Needed: 600 a year of the rotating front piece of a vacuum screwdriver, 1,000 rpm. It guides the bit, turns the nozzle and passes air. Distances run rearward from its front face.

- Bit: 4 mm shank, tail at 20, groove at 8.6 for a 2.4 mm ball reaching 0.5 into the bore.
- Nozzle: 5 mm hexagon, 4 long.
- Release ring: 8.06 bore; its 30° cone stops at 9.9.
- Snap ring for an 8 mm shaft, 1 thick, at 0.55; spring load 5.3 N.
- Drive spindle from behind: 3.96 tip from 17 to 24, then 4.2; 5.02 seat from 48.7 to 54.5.
- Half-moon drive at 17 to 20 spreads the bore with 280 N.
- Bearing 9 x 14 x 4.5 at 29, sliding; 7.6 N preload spring, 11 outside, ends at 39.5.
- Fixed 11 mm bore, 39.7 to 54.2, vacuum port at 46.6, -0.6 bar. Friction here is read as torque.

Bits, ball and ring all wear this piece, and moist air passes through it, so it is stainless 420, turned, hardened and ground.

A cone leads the bit from the hexagon into the 4 mm bore. Four grooves, 1 mm wide, carry air past the bit into a 4.9 mm bore round the spindle, and a 2 mm cross hole lets it out at 46.6 mm.

A rubbing seal would falsify the torque. Instead a 10.95 mm drum runs 0.025 mm clear of the fixed bore, with gap lengths of 5.4 and 6.1 mm on either side of a 3 mm wide groove. Drum, bearing journal and press bore are ground in one holding so that the gap stays even.

The ball's seat is 2.5 mm wide but opens only 2.1 mm into the bore, so the ball cannot fall through. The 8 mm tip grows to 8.5 mm by a 30° cone that stops the ring. The snap ring's groove is only 0.1 mm deep; a hard pull on the ring needs testing.

The model, in CadQuery:

```python
"""Bit sleeve."""

from math import cos, radians, tan
import cadquery as cq

BODY_D = 26
Z_SNAP = 0.55
Z_BALL = 8.6
Z_STOP = 9.9  # where the sleeve's cone begins, which stops the release ring
Z_FRONT_BEARING = 29
Z_PORT = 46.6
FRONT_BEARING = (9, 14, 4.5, 10.4, 12.6)
FRONT_JOURNAL = FRONT_BEARING[0] - 0.01
BIT_D = 4  # half-moon bit shank HM4
MOUTH_AF, MOUTH_DEPTH, MOUTH_D = 5, 4, 6.2  # the hexagon turns the vacuum nozzle
LEAD_IN = 1.5  # an 18 degree cone from the hexagon to the bit's bore
AIR_GROOVE_W, AIR_GROOVE_R, PORT_D = 1, 2.4, 2
BALL_SEAT_D = 2.5
BALL_SEAT_R = 2.7
SNAP_RING = (7.8, 10.4, 1)
SNAP_GROOVE_W = 1.1
RAMP_ANGLE = 30
SLEEVE_TIP_D, SLEEVE_D = 8, 8.5
SLEEVE_GUIDE, SLEEVE_SHOULDER, SLEEVE_SEAT, SLEEVE_L = 23, 39.5, 48.5, 54.5
AIR_BORE_D, PRESS_D = 4.9, 5
DRUM_D = 10.95
DRUM_GROOVE = (8.6, Z_PORT - 1.5, Z_PORT + 1.5)
RAMP = 0.5 / tan(radians(RAMP_ANGLE))  # length for each mm of diameter
Z_STOP_END = Z_STOP + RAMP * (SLEEVE_D - SLEEVE_TIP_D)
# outlines as (diameter, z), with their chamfers worked in
SLEEVE_OUT = [
    (SLEEVE_TIP_D - 2 * 0.15, 0),
    (SLEEVE_TIP_D, 0.15),
    (SLEEVE_TIP_D, Z_STOP),
    (SLEEVE_D, Z_STOP_END),
    (SLEEVE_D, Z_FRONT_BEARING - 0.6),
    (FRONT_JOURNAL, Z_FRONT_BEARING - 0.1),
    (FRONT_JOURNAL, SLEEVE_SHOULDER),
    (DRUM_D - 2 * 0.15, SLEEVE_SHOULDER),
    (DRUM_D, SLEEVE_SHOULDER + 0.15),
    (DRUM_D, SLEEVE_L - 0.2),
    (DRUM_D - 2 * 0.2, SLEEVE_L),
]
SLEEVE_IN = [
    (MOUTH_D, 0),
    (MOUTH_AF, 0.6),
    (MOUTH_AF, MOUTH_DEPTH + 0.5),
    (BIT_D, MOUTH_DEPTH + 0.5 + LEAD_IN),
    (BIT_D, SLEEVE_GUIDE - 0.15),
    (AIR_BORE_D, SLEEVE_GUIDE),
    (AIR_BORE_D, SLEEVE_SEAT),
    (PRESS_D, SLEEVE_SEAT),
    (PRESS_D, SLEEVE_L - 0.15),
    (PRESS_D + 2 * 0.15, SLEEVE_L),
]


def groove(root, start, end):
    return (
        cq.Workplane("XY", origin=(0, 0, start))
        .circle(BODY_D)
        .circle(root / 2)
        .extrude(end - start)
    )


def radial(radius, z):
    """A workplane that looks outward from the axis, along -Y."""
    return cq.Workplane(cq.Plane(origin=(0, -radius, z), xDir=(0, 0, 1), normal=(0, -1, 0)))


def mouth():
    return (
        cq.Workplane("XY")
        .transformed(rotate=(0, 0, 30))
        .polygon(6, MOUTH_AF / cos(radians(30)))
        .extrude(MOUTH_DEPTH)
    )


def air_grooves():
    length = 2 * AIR_GROOVE_R - 0.1
    depth = SLEEVE_GUIDE + 1
    cross = cq.Workplane("XY").rect(length, AIR_GROOVE_W).extrude(depth)
    cross = cross.union(cq.Workplane("XY").rect(AIR_GROOVE_W, length).extrude(depth))
    return cross.rotate((0, 0, 0), (0, 0, 1), 45)


sleeve = (
    cq.Workplane("XZ")
    .polyline([(d / 2, z) for d, z in SLEEVE_OUT + SLEEVE_IN[::-1]])
    .close()
    .revolve(360, (0, 0, 0), (0, 1, 0))
    .cut(groove(SNAP_RING[0], Z_SNAP, Z_SNAP + SNAP_GROOVE_W))
    .cut(groove(*DRUM_GROOVE))
    .cut(mouth())
    .cut(air_grooves())
    .cut(radial(BALL_SEAT_R, Z_BALL).sphere(BALL_SEAT_D / 2))
    .cut(radial(BALL_SEAT_R, Z_BALL).circle(BALL_SEAT_D / 2).extrude(3))
    .cut(radial(0, Z_PORT).circle(PORT_D / 2).extrude(BODY_D / 2, both=True))
)

result = sleeve
```
